- Grips one bare cable core inside a valve's plug and passes its current to a spring strip. Line, neutral and earth each need one: 600,000 a year.
- It sits in a plastic pocket 3.6 mm high. Lengths count from the pocket's end wall.
- The other end is open for a small screwdriver; later the cover closes it at 7.8 mm or more.
- The core comes straight down from above, centred at 3.6 mm and 1.5 mm from the pocket's inner wall. For line and neutral it first passes a 2 mm hole in a circuit board.
- The strip is phosphor bronze, 2.4 mm wide, and is joined permanently to the clamp's side, 3 mm from the pocket's inner wall. It covers 0.1 to 2.5 mm for line and neutral, and 1.4 to 3.8 mm for earth. Some pockets have it on the left, others on the right.
- 220 V AC, under 0.05 A except in an earth fault; the gland takes the cable's pull.

Three pockets, with the strip on either hand, could mean several different clamps. A plain block, the same on both sides, serves them all. I saw it 6.5 mm long from drawn 3 x 3.5 mm brass bar, then drill and tap it in a jig.

C260 contains no lead, which would make the laser weld to the strip porous. Clamp and strip are tinned together afterwards.

The 2 mm wire hole matches the one in the board and goes right through. It lies 3 mm from the screw's end. That leaves 2 mm of M2 thread in front of it, five turns, to hold the set screw. The thread runs 0.2 mm past the hole, so the screw can cross it completely and grip even a thin core.

The 3 mm width leaves 0.5 mm of brass on each side of hole and thread. Behind the drill's point 1.2 mm stays solid. For line and neutral, the strip lies wholly beyond the wire hole.

CAD program (FreeCAD, mm):

```python
"""Wire clamp. x counts from the screw's end toward the pocket's end wall, which lies at x = 6.6."""

import FreeCAD as App
import Part
from FreeCAD import Vector

CLAMP_L = 6.5
CLAMP_W = 3
CLAMP_H = 3.5
WIRE_AT = 3
WIRE_HOLE = 2
CLAMP_TAP = (2, 4.2, 1.6, 4.8)  # tapped past the wire hole, so that the screw closes it
TO_COIL = Vector(1, 0, 0)


def tapped(d, length, drill, depth):
    thread = Part.makeCylinder(d / 2, length, Vector(0, 0, 0), TO_COIL)
    bore = Part.makeCylinder(drill / 2, depth - length, TO_COIL * length, TO_COIL)
    tip = Part.makeCone(drill / 2, 0, 0.3 * drill, TO_COIL * depth, TO_COIL)
    return thread.multiFuse([bore, tip]).removeSplitter()


p = Part.makeBox(CLAMP_L, CLAMP_W, CLAMP_H, Vector(0, -CLAMP_W / 2, -CLAMP_H / 2))
p = p.cut(Part.makeCylinder(WIRE_HOLE / 2, CLAMP_H + 2, Vector(WIRE_AT, 0, -CLAMP_H / 2 - 1)))
p = p.cut(tapped(*CLAMP_TAP))

result = p
Part.show(result)
```
